- Closes the front of an oil-metering station, connects the bearing's tube, and gives the valve inside a seat to shut against.
- Datum: the body's front face, inward positive.
- Body: plain 12.1 mm mouth to 1.5, M12x1 full to 11.5, 11 mm bore to 15, 8.9 mm room to 24 (1 mm off axis), then a funnel from 6.2 to a 4 mm pocket.
- A 1.2 mm oil hole in the room's floor, 4.5 mm off axis, must stay open.
- Washer on the face: 12.2 bore, 14 outside, 1 thick.
- Valve: 1.7 mm stem, end at 27.3, to be stopped after 0.8 mm of forward travel.
- Tube: 4 mm, M8x1 nut, double-cone sleeve.
- Neighbouring stations are 16 mm away, and length in front is scarce.
- Oil at 2.25 MPa proof; tightening torque 8 Nm.
- 100,000 a year.

The seat's place sets the valve's travel: 27.3 - 0.8 = 26.5 mm from the body's face, or 27.5 mm below the flange with the washer. Nose, thread and flange face are therefore turned in one chucking, from free-cutting brass C360 bar.

The seat is a 2.4 mm tip with a 1 mm hole, which the 1.7 mm stem covers. Behind it the nose is 6.2 mm across and stops 0.8 mm short of the room's floor, so oil reaches the offset hole.

An outside hexagon would cost length. Instead, a hexagon 8.1 mm across flats is broached 3 mm deep into the mouth over an 8.2 mm pilot. It takes an 8 mm key, and the M8 nut passes through it to the thread below.

The 14 mm flange covers the washer and leaves 2 mm to its neighbour. The first 1.5 mm of shank is plain, so it centres the washer and gives the thread its run-out.

CAD program (CadQuery, mm):

```python
"""Outlet fitting. Origin under the flange, 1 mm in front of the body's face, with z pointing out of the body; the valve's outlet seat stands on the nose, and the plain shank centres the washer."""

from math import cos, radians, tan
import cadquery as cq

M12 = 12
M8 = 8
THREAD_PITCH = 1
THREAD_CHAMFER = 0.7
TAP_LEAD, TAP_ROOM = 1.5, 1.5  # of a bottoming tap, form E; under its tip
CONE, DRILL_POINT, BREAK = 30, 140, 0.3  # half angle of sleeve seats and lead-ins; drills; broken edges
FRONT_FLOOR = 15
ROOM_FLOOR = 24
POCKET_FLOOR = 31
VALVE_LIFT = 0.8
VALVE_L = 3.7
WASHER_T = 1
FLANGE_D, FLANGE_T, FLANGE_H, FLANGE_TOP_D = 14, 1.2, 1.8, 10.5
KEY_AF, KEY_DEPTH, KEY_PILOT_D, KEY_PILOT_L = 8.1, 3, 8.2, 3.5
OUTLET_THREAD, OUTLET_SEAT_D, OUTLET_TUBE_D, OUTLET_DEPTH = 10 + TAP_LEAD, 5.5, 4.1, 16.5  # M8x1, 4 mm tube, seat after DIN 3854
SHANK_L, SPIGOT_D, NOSE_D, NOSE_GAP, SEAT_D = 12, 10.5, 6.2, 0.8, 2.4
SPIGOT_L, NOSE_L = (WASHER_T + floor - NOSE_GAP for floor in (FRONT_FLOOR, ROOM_FLOOR))
SEAT_L = WASHER_T + POCKET_FLOOR - VALVE_L - VALVE_LIFT
PASSAGE_D, SEAT_HOLE_D, SEAT_HOLE_L = 3, 1, 2


def cone_depth(large, small, half_angle=CONE):
    """Length of a seat, lead-in or drill point between two diameters."""
    return (large - small) / 2 / tan(radians(half_angle))


def turned(points):
    """A solid of revolution about the z axis, from (diameter, height) points."""
    return (
        cq.Workplane("XZ")
        .polyline([(d / 2, h) for d, h in points])
        .close()
        .revolve(360, (0, 0, 0), (0, 1, 0))
    )


def tube_port(mouth, d, thread, seat_d, tube_d, depth):
    """Outline of a compression port below its mouth: thread, cone for the sleeve, socket for the tube."""
    drill, floor = d - THREAD_PITCH, thread + TAP_ROOM
    steps = [(0, 0), (d, 0), (d, thread), (drill, thread), (drill, floor), (seat_d, floor),
             (tube_d, floor + cone_depth(seat_d, tube_d)), (tube_d, depth), (0, depth)]
    return [(across, mouth - down) for across, down in steps]


body = turned([(0, -SEAT_L), (SEAT_D, -SEAT_L), (SEAT_D, -NOSE_L),
               (NOSE_D - 2 * BREAK, -NOSE_L), (NOSE_D, BREAK - NOSE_L), (NOSE_D, -SPIGOT_L), (SPIGOT_D, -SPIGOT_L), (SPIGOT_D, -SHANK_L),
               (M12, THREAD_CHAMFER - SHANK_L), (M12, 0), (FLANGE_D, 0), (FLANGE_D, FLANGE_T), (FLANGE_TOP_D, FLANGE_H), (0, FLANGE_H)])
port = turned(tube_port(FLANGE_H, M8, OUTLET_THREAD, OUTLET_SEAT_D, OUTLET_TUBE_D, OUTLET_DEPTH))
passage = turned([(0, 0), (PASSAGE_D, 0), (PASSAGE_D, SEAT_HOLE_L - NOSE_L),
                  (0, SEAT_HOLE_L - NOSE_L - cone_depth(PASSAGE_D, 0, DRILL_POINT / 2))])

top = cq.Workplane("XY", origin=(0, 0, FLANGE_H))
key = top.polygon(6, KEY_AF / cos(radians(30))).extrude(-KEY_DEPTH)

result = (
    body.cut(port)
    .cut(passage)
    .copyWorkplane(cq.Workplane("XY", origin=(0, 0, FLANGE_H)))
    .hole(SEAT_HOLE_D)
    .copyWorkplane(cq.Workplane("XY", origin=(0, 0, FLANGE_H)))
    .hole(KEY_PILOT_D, KEY_PILOT_L)
    .cut(key)
)
```
